Design the hard core of a barrel-shaped roller for an omnidirectional wheel. The core carries a moulded polyurethane tread and spins on a fixed axle.

- Roller: 130 mm long; tread surface 56 mm across in the middle and 37.3 mm at the ends, in one arc.
- The tread should be at least 5.5 mm thick everywhere, and must not peel at its ends.
- Axle: 15 mm, straight through.
- Bearings: one drawn-cup needle bearing at each end, 15 × 21 × 20 mm.
- Thrust washers, 16 × 30 mm, run against both end faces; the bearing cups must not touch them.
- Load: up to 4 kN across the roller, anywhere along its length, and 1 kN along the axle.
- Indoors, on dusty concrete.
- 1,920 a year.

With nearly two thousand a year, all round, this is a lathe part. I turn it from thick tube in free-cutting steel 11SMnPb30.

The outside follows the tread: 40 mm in the middle and 25 mm at the ends, which leaves 8 mm and 6.15 mm of polyurethane. Near each end two grooves, 3 mm wide and over 1 mm deep, key the tread where it would start to peel.

A drawn cup takes its roundness from its seat. Both seats are therefore ground, 0.02 mm under the cup's 21 mm. They open to opposite ends with a narrower bore between, so the core is turned round for the second, and set to run true on the first within 0.02 mm. They are 20.5 mm deep, so each cup sits 0.5 mm below the face and clears the washer. Between the seats an 18 mm bore clears the axle by 1.5 mm all round.

The wall is thinnest at the ends, 2 mm. That ring has 145 mm² of face, so 1 kN of thrust presses the washer at 7 MPa.

The part in build123d (millimetres):

```python
"""Roller core."""

from build123d import *

ROLLER_L = 130
CORE_D, CORE_END_D, CORE_BORE = 40, 25, 18
CORE_GROOVES, CORE_GROOVE_W = ((30, 45), (27, 54)), 3  # they key the tread's ends: diameter, place from the middle
ROLLER_BEARING, CUP_SEAT_L = (15, 21, 20), 20.5  # HK 1520-2RS, 14 kN static: bore, outside, width
CORE_GRIP = 0.02
SIDES = ENDS = (-1, 1)
FLIP = Rot(180, 0, 0)


def barrel_section(middle_d, end_d):
    half = ROLLER_L / 2
    with BuildSketch(Plane.XZ) as section:
        with BuildLine():
            ThreePointArc((end_d / 2, -half), (middle_d / 2, 0), (end_d / 2, half))
            Polyline((end_d / 2, half), (0, half), (0, -half), (end_d / 2, -half))
        make_face()
    return section.sketch


def core_section(grooves=CORE_GROOVES):
    barrel = barrel_section(CORE_D, CORE_END_D)
    with BuildSketch(Plane.XZ) as section:
        add(Plane.XZ.to_local_coords(barrel))
        for d, z in grooves:
            with Locations(*[(d / 2, end * z) for end in ENDS]):
                Rectangle(CORE_D, CORE_GROOVE_W, align=(Align.MIN, Align.CENTER), mode=Mode.SUBTRACT)
    return section.sketch


grooves = CORE_GROOVES

section = core_section(grooves)
with BuildPart() as core:
    revolve(section, Axis.Z)
    with Locations(Pos(0, 0, ROLLER_L / 2), FLIP * Pos(0, 0, ROLLER_L / 2)):
        CounterBoreHole(CORE_BORE / 2, (ROLLER_BEARING[1] - CORE_GRIP) / 2, CUP_SEAT_L)

result = core.part
```
